Four planets of 30 teeth, module 0.8, 20° pressure angle and 14 mm width roll inside a fixed internal gear, their centres 20 mm from the gearbox axis, round a 20-tooth sun. The gear sits in an aluminium barrel with a 72 mm bore and 3 mm of wall; from the barrel's rear face a cover's pilot, in a seat of 73 mm bore, ends at 5 mm, the planets run from 11.6 to 25.6 mm, and the bore ends in a shoulder at 29 mm. It must hold 10.4 N m continuously and 58 N m at peak, in both directions, in grease at about 100 °C, and 1,500 are wanted a year.

Sun and planets fix the tooth count: 20 + 2 × 30 = 80. A thin ring warps when it is quenched, so I turn it from 42CrMo4 bought at 30 HRC and broach the teeth last. At peak each planet pushes with 58 / 0.032 / 4 = 453 N, which this hardness carries over 14 mm.

- Tooth tips lie at 62.4 mm and roots at 66 mm, 0.2 mm clear of the planets.
- About 3 mm of steel remains behind the roots.
- The outside is 72.09 mm, a 0.09 mm press fit. Aluminium outgrows steel by 72 × 11.5e-6 × 105 = 0.087 mm at 125 °C, so the ring stays centred up to there.
- At 100 °C the weakened fit alone would not hold the peak torque. A straight knurl on the last 8 mm, left off the plain shape here, locks the ring.
- It is 23.8 mm long, from the shoulder to 0.2 mm short of the pilot. A 0.8 mm chamfer leads it in.

The part in CadQuery (millimetres):

```python
"""Ring gear. z = 0 is its rear end, which goes in last and lies 5.2 mm inside the barrel's rear face."""

import math
import cadquery as cq

BLOCK_PILOT_L = 5
RING_OD, RING_Z, RING_STOP_Z = 72, BLOCK_PILOT_L + 0.2, 29  # the ring's knurl passes freely through the 73 mm seat of the cover's pilot
MODULE = 0.8
SUN_TEETH = 20
PLANET_TEETH = 30
BACKLASH = 0.025
PRESSURE = 20
RING_TEETH = SUN_TEETH + 2 * PLANET_TEETH
RING_L, RING_PRESS = RING_STOP_Z - RING_Z, 0.09  # tight in the barrel up to 125 C


def toothed(module, teeth, outer, inner, thin, turn=0):
    """An involute outline between two diameters, with the middle of a tooth at the angle turn."""
    pitch_r, angle = module * teeth / 2, math.radians(PRESSURE)
    base_r, involute = pitch_r * math.cos(angle), lambda a: math.tan(a) - a
    half = math.pi / 2 / teeth - thin / 2 / pitch_r + involute(angle)
    low = inner / 2
    flank = [(r, half - involute(math.acos(base_r / r))) for r in (low + (outer / 2 - low) * (k / 4) ** 1.5 for k in range(5))]
    root, tip, gap = flank[0][1], flank[-1][1], 2 * math.pi / teeth

    def at(r, a, k=0):
        a += math.radians(turn) + gap * k
        return r * math.cos(a), r * math.sin(a)

    outline = cq.Workplane("XY").moveTo(*at(low, -root))
    for k in range(teeth):
        outline = (
            outline.spline([at(r, -a, k) for r, a in flank[1:]], includeCurrent=True)
            .threePointArc(at(outer / 2, 0, k), at(outer / 2, tip, k))
            .spline([at(r, a, k) for r, a in flank[-2::-1]], includeCurrent=True)
            .threePointArc(at(low, gap / 2, k), at(low, gap - root, k))
        )
    return outline.close()


def ring_outline():
    return toothed(MODULE, RING_TEETH, MODULE * (RING_TEETH + 2.5), MODULE * (RING_TEETH - 2), -BACKLASH, turn=180 / RING_TEETH)


def make_ring_gear():
    return (
        cq.Workplane("XY")
        .circle((RING_OD + RING_PRESS) / 2)
        .extrude(RING_L)
        .faces("<Z").edges().chamfer(0.3)
        .faces(">Z").edges().chamfer(0.8)
        .cut(ring_outline().extrude(RING_L))
    )


result = make_ring_gear()
```
